A swinging arm support is parked by a sprung 6 mm pin, and this part catches the pin. Measured from the swing axis and the frame's top face, the pin travels on a 28.5 mm radius with its tip 0.6 mm high, and can lift to 3.6 mm. The part sits on the frame under a 42 mm flange whose 20 mm boss passes through it, with four M3 screws on a 30 mm circle at ±60° and ±140° from the parked direction. The pin must ride up and drop in by itself and then hold 15 N m; the same part should serve left and right arms, 1,000 a year, in dust and sweat.

The pin clears 3.6 mm when lifted, so the plate is 3 mm thick. Parked, 15 N m at 28.5 mm puts 526 N on the hole's wall. Over about 2.1 mm of pin engagement that is 526 / (6 × 2.1) = 42 MPa, which is easy for stainless 304, and it needs no coat that the pin would rub off.

A tab 28 mm wide reaches 36 mm from the axis. Its two sides are ground to 20° ramps that start 0.3 mm high, below the pin's tip, so the pin climbs instead of striking an edge. With a ramp on each side, one plate serves both arms. Between the ramps 13 mm stays at full thickness round the 6.6 mm hole. The hole is 0.6 mm wider than the pin so that it drops in freely. The outline is laser cut.

CAD program (build123d, mm):

```python
"""Lock plate."""

from math import cos, radians, sin, tan
from build123d import *

DISC_D = 42
LOCK_PLATE_T = 3
BOSS_D = 20
HOUSING_PCD, SHAFT_PCD, SCREW_ANGLES = 30, 24, (-140, -60, 60, 140)  # uneven, so that the tab can point only one way; the holes also fit upside down, so see that the ramps face up
LOCK_R = 28.5
LOCK_HOLE_D = 6.6
LOCK_TAB_L, LOCK_TAB_W, RAMP_START, RAMP_TOE, RAMP_ANGLE = 36, 28, 20.5, 0.3, 20
CLEAR = {3: 3.4, 4: 4.5}


def outline(corners):
    """A face through corners (x, y, radius); a radius shrinks to what its two sides have room for."""
    points, marks = [Vector(x, y) for x, y, _ in corners], []
    for k, at in enumerate(points):
        back, on = points[k - 1] - at, points[(k + 1) % len(points)] - at
        half = radians(back.get_angle(on)) / 2
        if half > radians(89.8):
            continue
        cut = min(corners[k][2] / tan(half), 0.47 * back.length, 0.47 * on.length)
        back, on = back.normalized(), on.normalized()
        crown = at + (back + on).normalized() * cut * (1 - sin(half)) / cos(half)
        marks.append((at + back * cut, crown, at + on * cut))
    edges = []
    for last, mark in zip(marks[-1:] + marks, marks):
        edges.append(Edge.make_line(last[2], mark[0]))
        if (mark[0] - mark[2]).length > 1e-6:
            edges.append(Edge.make_three_point_arc(*mark))
    face = Face(Wire(edges))
    return face if face.normal_at().Z > 0 else -face


def polar(radius, angle):
    return Vector(radius * cos(radians(angle)), radius * sin(radians(angle)))


def rectangle(x0, x1, y0, y1, radius=0):
    return outline([(x, y, radius) for x, y in ((x0, y0), (x1, y0), (x1, y1), (x0, y1))])


HOUSING_SCREWS, SHAFT_SCREWS = ([polar(pcd / 2, angle) for angle in SCREW_ANGLES] for pcd in (HOUSING_PCD, SHAFT_PCD))

half, run = LOCK_TAB_W / 2, (LOCK_PLATE_T - RAMP_TOE) / tan(radians(RAMP_ANGLE))
with BuildPart() as plate:
    with BuildSketch():
        Circle(DISC_D / 2)
        add(rectangle(0, LOCK_TAB_L, -half, half, 3))
        Circle(BOSS_D / 2 + 0.1, mode=Mode.SUBTRACT)
        with Locations((LOCK_R, 0)):
            Circle(LOCK_HOLE_D / 2, mode=Mode.SUBTRACT)
        with Locations(HOUSING_SCREWS):
            Circle(CLEAR[3] / 2, mode=Mode.SUBTRACT)
    extrude(amount=LOCK_PLATE_T)
    with BuildSketch(Plane.YZ.offset(RAMP_START)):  # a ramp on each side, so that one plate serves left and right
        for side in (-1, 1):
            add(outline([(side * half, RAMP_TOE, 0), (side * half, LOCK_PLATE_T, 0), (side * (half - run), LOCK_PLATE_T, 0)]))
    extrude(amount=LOCK_TAB_L, mode=Mode.SUBTRACT)

result = plate.part
```
